- Ring that holds the magnets of a drone motor and closes their magnetic circuit.
- Magnets: 28 poles, 65.56 mm across outside, 12 mm high, 23 g a set, bonded inside.
- Below: the motor's bell, 68 mm across, with a centring lip 65.55 across and 1.5 high.
- Above: a balance ring, also 68 across, with a lip 65.55 across and 1 high.
- The outside shouldn't stand proud of those two.
- Speed up to 6,160 rpm, in rain.
- 1,600 pieces a year.

The flux between neighbouring poles has to return behind the magnets, so the ring must be magnetic. Mild steel does that cheaply and turns easily. Paint keeps it from rusting, with the fitting faces masked. But on steel of the full 68 mm, a coat of about 0.04 mm would come to 68.08, proud of the bell and the balance ring. So the ring is turned to 67.9 mm, and the paint brings it to 67.98.

Its height is the sum of what it holds: 1.5 + 12 + 1 = 14.5 mm, so the two lips also locate the magnets endways. The plain 65.6 mm bore fits magnets and lips alike, and leaves a thin film for adhesive.

With 67.9 mm outside, the wall is 1.15 mm. Spinning forces hardly load it: the magnets and the ring itself give about 110 N of hoop force on 16.7 mm², or 6.6 MPa. Magnetically it is thin, and the room for paint costs 4% of the steel that would carry the flux in a 68 mm ring. Half of each magnet, about 3 mm wide, sends its flux one way round at some 0.9 T; in 1.15 mm of wall that asks for 3 × 0.9 / 1.15 = 2.3 T, and mild steel saturates at about 2.1. So the steel saturates between the poles and some flux strays, and the stray field outside and the motor's speed per volt have to be measured on first motors.

The model, in FreeCAD:

```python
"""Magnet yoke."""

import FreeCAD as App
import Part
from FreeCAD import Vector

motor_d = 68
yoke_d = motor_d - 0.1  # leaves room for 0.04 of paint all round
yoke_bore = 65.6
yoke_top = -24.5
yoke_bottom = -39

height = yoke_top - yoke_bottom
base = Vector(0, 0, yoke_bottom)

yoke = Part.makeCylinder(yoke_d / 2, height, base).cut(Part.makeCylinder(yoke_bore / 2, height, base))

result = yoke
Part.show(result)
```
